At each corner of a small robot's frame a cross beam lies under a side rail. Your piece ties the two together; we need 2,000 a year.

Datum: the line where the top of the cross beam's horizontal wall would meet the rail's vertical wall. Each wall has an M3 hole 9 mm from that line. On the cross beam the piece lies in a channel 6 mm wide and 4 mm deep. To reach the rail's hole it rises through an opening in the rail's lower flange, 4 to 6 mm above the datum. The opening reaches 2.2 mm out from the rail's wall and is 6.2 mm long, narrowed to 5.8 mm by small plastic ribs that give. M3 × 6 bolts pass piece, 2 mm wall and 2 mm nut.

If the robot's arm is blocked, a corner takes 19 N up or down at the cross beam's hole.

The opening and the bolts leave one section: a strip 5.9 mm wide and 2 mm thick. It clears the 6 mm channel, and the plastic ribs pinch it by 0.1 mm while the corner is loose. I cut it by laser from 5052-H32 aluminium and bend it once. Bending swells the strip's edges on the inside of the bend by some tenths of a millimetre, more than the channel's 0.1 mm of room, so they are filed back to 5.9 mm there.

The inside radius is 2 mm, equal to the sheet's thickness. The outside of the bend then ends exactly 4 mm above the datum, where the strip enters the opening, so the leg is straight from there on. Both legs run 3 mm past their holes and have rounded corners.

The 19 N act 9 mm from the rail, which makes 171 N mm. When they push up, the leg bears on the rail's wall above the bolt, and the section through the rail's hole takes it all: a modulus of (5.9 − 3.2) × 2²/6 = 1.8 mm³ gives 95 MPa. That is still below the 130 to 160 MPa that sheet standards ask as this alloy's least yield strength. The holes are 3.2 mm and lie close to the bend, so they are drilled in a jig after bending.

CAD program (CadQuery, mm):

```python
"""Angle bracket."""

import cadquery as cq

M3_HOLE = 3.2
STRIP_W, STRIP_T, STRIP_R = 5.9, 2, 1  # the strip's width, thickness and corner radius
STRIP_END = 3  # from a bracket's hole to its end
ANGLE_LEG, ANGLE_R = 9, 2  # 90 degree bracket: from each hole to the back of the other leg; inside radius


def angle_section(plane, flat, rise, radius):
    """A bent strip seen from its edge: the outer corner at the origin, one leg toward -x, the other up."""
    bend = radius + STRIP_T
    return (
        cq.Workplane(plane)
        .moveTo(-flat, 0)
        .lineTo(-bend, 0)
        .tangentArcPoint((0, bend), relative=False)
        .lineTo(0, rise)
        .lineTo(-STRIP_T, rise)
        .lineTo(-STRIP_T, bend)
        .tangentArcPoint((-bend, STRIP_T), relative=False)
        .lineTo(-flat, STRIP_T)
        .close()
    )


leg = ANGLE_LEG + STRIP_END
section = angle_section("XZ", leg, leg, ANGLE_R)
bracket = (
    section.extrude(STRIP_W / 2, both=True)
    .edges("(|Z and <X) or (|X and >Z)")
    .fillet(STRIP_R)
    .cut(cq.Workplane("XY").moveTo(-ANGLE_LEG, 0).circle(M3_HOLE / 2).extrude(STRIP_T, both=True))
    .cut(cq.Workplane("YZ").moveTo(0, ANGLE_LEG).circle(M3_HOLE / 2).extrude(STRIP_T, both=True))
)

result = bracket
```
